A robot's base joint has to turn a full 360° and still end on a hard stop a degree past each end. Design the piece on the fixed base that the moving stop runs into.

It turns on an upright pin of 23.92 mm diameter, 168 mm from the joint's axis, with 20.6 mm of height under the pin's head. The base has a flat upright wall 24 mm from the pin's centre, on the side toward the joint's axis. The moving stop is a polyurethane sleeve, 68 mm in diameter, whose centre circles 248 mm from the joint's axis. It comes from either side.

The worst blow is 175 J and peaks at 29 kN. Coolant and chips reach the place. We need 1,500 a year.

A fixed block would cost the joint part of its circle, so this piece gives way. The sleeve pushes its nose over until an ear meets the wall. The ears' round ends lie 42 mm to each side and 15.6 mm toward the nose, with a radius of 9. They touch the wall after 40° of swing, and the sleeve then stands just past the middle. The shape is symmetrical, so it works both ways.

The nose ends 90 mm from the pivot, which puts its rounded tip in the sleeve's path. Hollows of 22 mm radius between nose and ears leave a neck 34 mm wide. With levers of about 65 mm for the blow at its peak and 42 mm for the ear, the ear takes 45 kN. That bends its 32 mm wide root with about 45,000 × 12 / (20 × 32² / 6) = 160 MPa, so S355 stays elastic.

It is a flat profile, so I laser-cut it from 20 mm plate. At 20 mm that leaves 0.6 mm under the pin's head, but rolled plate can be about 1 mm over its size and would jam there. Blanks over 20.2 mm are therefore milled down to 20 mm. Otherwise only the 24 mm pivot hole is machined: it is reamed after painting, as a coat in it would take up the 0.08 mm of play on the pin. Paint keeps the coolant off the outside, and grease keeps it off the bare hole.

The part in build123d (millimetres):

```python
"""Stop dog. The origin is the pivot's centre on the underside; the nose points along -x, away from the joint's axis."""

import math
from collections import namedtuple
from types import SimpleNamespace as Sizes
from build123d import *

Cut = namedtuple("Cut", "kind plane where d start end pitch", defaults=[None])  # pitch: of a fine thread


def polar(radius, angle, about=(0, 0)):
    return about[0] + radius * math.cos(math.radians(angle)), about[1] + radius * math.sin(math.radians(angle))


def heading(a, b):
    return math.degrees(math.atan2(b[1] - a[1], b[0] - a[0]))


def outline(circles):
    """The face inside a line of tangents and arcs drawn round the circles."""
    if len(circles) == 1:
        return Face(Wire.make_circle(circles[0][2], Plane((*circles[0][:2], 0))))
    following = circles[1:] + circles[:1]
    normals = [heading(a, b) - math.degrees(math.acos((a[2] - b[2]) / math.dist(a[:2], b[:2]))) for a, b in zip(circles, following)]
    edges = []
    for k, (a, b) in enumerate(zip(circles, following)):
        way = math.copysign(1, a[2])
        sweep = way * ((way * (normals[k] - normals[k - 1])) % 360)
        edges.append(Edge.make_three_point_arc(*(polar(a[2], normals[k - 1] + sweep * t, a) for t in (0, 0.5, 1))))
        edges.append(Edge.make_line(polar(a[2], normals[k], a), polar(b[2], normals[k], b)))
    return Face(Wire(edges))


XY, CENTRE = Plane.XY, [(0, 0)]
DRILL_POINT = 118
LEAD = 0.5
PITCH = {3: 0.5, 4: 0.7, 5: 0.8, 6: 1, 8: 1.25, 10: 1.5, 12: 1.75, 14: 1.5, 16: 2}
DOG_T = 20
DOG = [(0, 0, 21), (-15.6, 42, 9), (-48, 39, -22), (-80, 0, 10), (-48, -39, -22), (-15.6, -42, 9)]  # gives way to the sleeve, so that the joint makes a whole turn; a negative radius is a hollow
DOG_PIN = Sizes(d=24, seat=22, sunk=26, head=(30, 3.4))


def places(plane, spots, level, way=1):
    """A location on each spot, its z along the plane's normal or (way -1) against it."""
    return [plane.location * Pos(x, y, level) * Rot(0 if way > 0 else 180, 0, 0) for x, y in spots]


def pitch_of(cut):
    return cut.pitch or PITCH.get(cut.d)


def pilot_of(cut):
    """Diameter of the drill before a tap or reamer, and how much deeper it goes in a blind hole."""
    if cut.kind.startswith("tap"):
        return round(cut.d - pitch_of(cut), 1), 3 * pitch_of(cut)
    return cut.d - 0.15, 0


def machine(cuts):
    """Takes the machined features off the part that is being built."""
    tools = []
    for cut in cuts:
        r, depth, way = cut.d / 2, abs(cut.end - cut.start), math.copysign(1, cut.start - cut.end)
        if cut.kind in ("face", "pocket"):
            tools.append(Solid.extrude(cut.plane.offset(cut.end) * outline(cut.where), cut.plane.z_dir * way * (depth + 1)))
            continue
        corners = [(0, 0), (r + LEAD, 0), (r, -LEAD), (r, -depth)] if cut.kind in ("seat", "lead") else [(0, 0), (r, 0), (r, -depth)]
        if cut.kind in ("tap", "ream"):
            drill, more = pilot_of(cut)
            corners += [(drill / 2, -depth)] * bool(more) + [(drill / 2, -depth - more), (0, -depth - more - drill / 2 / math.tan(math.radians(DRILL_POINT / 2)))]
        else:
            corners += [(0, -depth)]
        tool = Solid.revolve(Face(Wire.make_polygon([(x, 0, z) for x, z in corners])), 360, Axis.Z)
        tools += [tool.moved(place) for place in places(cut.plane, cut.where, cut.start, way)]
    add(tools, mode=Mode.SUBTRACT)


DOG_CUTS = [Cut("ream through", XY, CENTRE, DOG_PIN.d, DOG_T, 0)]

with BuildPart() as dog:
    extrude(outline(DOG), DOG_T)
    machine(DOG_CUTS)

result = dog.part
```
